- Couples 1 kW at 1.8 MHz into gas inside a quartz vessel, and carries the cooling water.
- Datum: source axis; heights from the rear edge of the shell.
- Vessel: 156 mm across, heights 122 to 226, wall near 460 °C.
- Earthed shell: 242 mm bore, narrowed to 216 mm by a ring at heights 9 to 22. A ring at 1,200 V starts at height 226.
- Five upright insulating plates, 6 mm thick, at 90° + 72° steps, reach from radius 79 to 108. They will be notched to suit.
- Two insulated rods, 13 mm across, stand at radius 100, at 185.5° and 279.5°.
- Both ends leave through insulators of 6.6 mm bore at radius 78, at 54.6° and 125.4°, heights 45 to 61. They end straight at height 1, in compression unions for 6.35 mm tube. A copper clamp on each, at heights 35 to 45, brings the RF current.
- Inductance 3 to 8 µH. Water 1.5 l/min at 4 bar, warming by 15 °C at most.
- Everything is in vacuum. 120 a year.

One unbroken copper tube does both jobs and leaves no water joint but the two unions, which fix its outside at 6.35 mm. A 0.9 mm wall leaves a 4.55 mm bore and sees only 0.4 × 4.55 / 1.8 = 1 MPa. If all the power reached the water, it would warm by 9.6 °C.

Six turns at 85 mm radius and 12 mm pitch give about 6.9 µH by Wheeler's formula, before the shell lowers it. The tube clears the quartz by 3.8 mm and its neighbouring turn by 5.6 mm. Its top turn stays over 25 mm behind the live ring.

The helix runs 7° past the first plate at each end, so that plate holds both ends. Each lead then leaves straight, turns back on a 16 mm bend and steps inward at 45° to radius 78. The tube is bent soft and oxidised black to take radiant heat from the vessel. From height 45 down its ends are kept bright, because oxide under the RF clamps would make a poor, hot contact.

CAD program (build123d, mm):

```python
"""RF coil."""

from math import atan2, degrees, hypot, pi, radians, tan
from build123d import *

def spaced(count, first):
    return [first + 360 * i / count for i in range(count)]


COMB_ANGLES = spaced(5, 90)
PORT_Z = 1
TUBE_D, TUBE_WALL, TUBE_BEND = 6.35, 0.9, 16  # 1/4 inch tube, for compression unions
COIL_R, COIL_PITCH, COIL_TURNS, COIL_Z, COIL_LEAD = 85, 12, 6, 124, 30
TAIL_R, JOG_Z, JOG_ANGLE = 78, 88, 45  # the tails step inward, which leaves a spanner 30 of room at each union
COIL_OVERRUN = 7  # degrees past the first comb, at each end
COIL_SWEEP = 360 * COIL_TURNS + 2 * COIL_OVERRUN


def polar(r, angle, z=0):
    return Rot(0, 0, angle) * Pos(r, 0, z)


COIL_START = COMB_ANGLES[0] - COIL_OVERRUN
COIL_SLOPE = COIL_PITCH / (2 * pi * COIL_R)
COIL_ENDS = [(COIL_START, COIL_Z - COIL_PITCH * COIL_OVERRUN / 360, -1),
             (COIL_START + COIL_SWEEP, COIL_Z + COIL_PITCH * (COIL_TURNS + COIL_OVERRUN / 360), 1)]
LEAD_R = hypot(COIL_R, COIL_LEAD + TUBE_BEND)
JOG_DROP = (LEAD_R - TAIL_R) / tan(radians(JOG_ANGLE))


def coil_lead(angle, z, way):
    """The end of the helix, where it levels out, the corner, the two bends of the step inward, and the end of the tail."""
    end = polar(COIL_R, angle, z)
    level, corner = [(end * Pos(0, way * run, way * COIL_SLOPE)).position for run in (1, COIL_LEAD + TUBE_BEND)]
    side = degrees(atan2(corner.Y, corner.X))
    tail = [polar(r, side, height).position for r, height in ((LEAD_R, JOG_Z), (TAIL_R, JOG_Z - JOG_DROP), (TAIL_R, PORT_Z))]
    return end.position, level, corner, *tail


TAILS = [coil_lead(*end)[-1] for end in COIL_ENDS]

with BuildPart() as p:
    with BuildLine() as path:
        turn = Helix(COIL_PITCH, COIL_PITCH * COIL_SWEEP / 360 / COIL_TURNS, COIL_R, mode=Mode.PRIVATE)
        for i in range(COIL_TURNS):
            along = i * COIL_SWEEP / COIL_TURNS
            add(polar(0, COIL_START + along, COIL_ENDS[0][1] + COIL_PITCH * along / 360) * turn)
        for end in COIL_ENDS:
            FilletPolyline(*coil_lead(*end), radius=TUBE_BEND)
    with BuildSketch(Plane(origin=TAILS[0])):
        Circle(TUBE_D / 2)
        Circle(TUBE_D / 2 - TUBE_WALL, mode=Mode.SUBTRACT)
    sweep(path=path.wire())

result = p.part
```
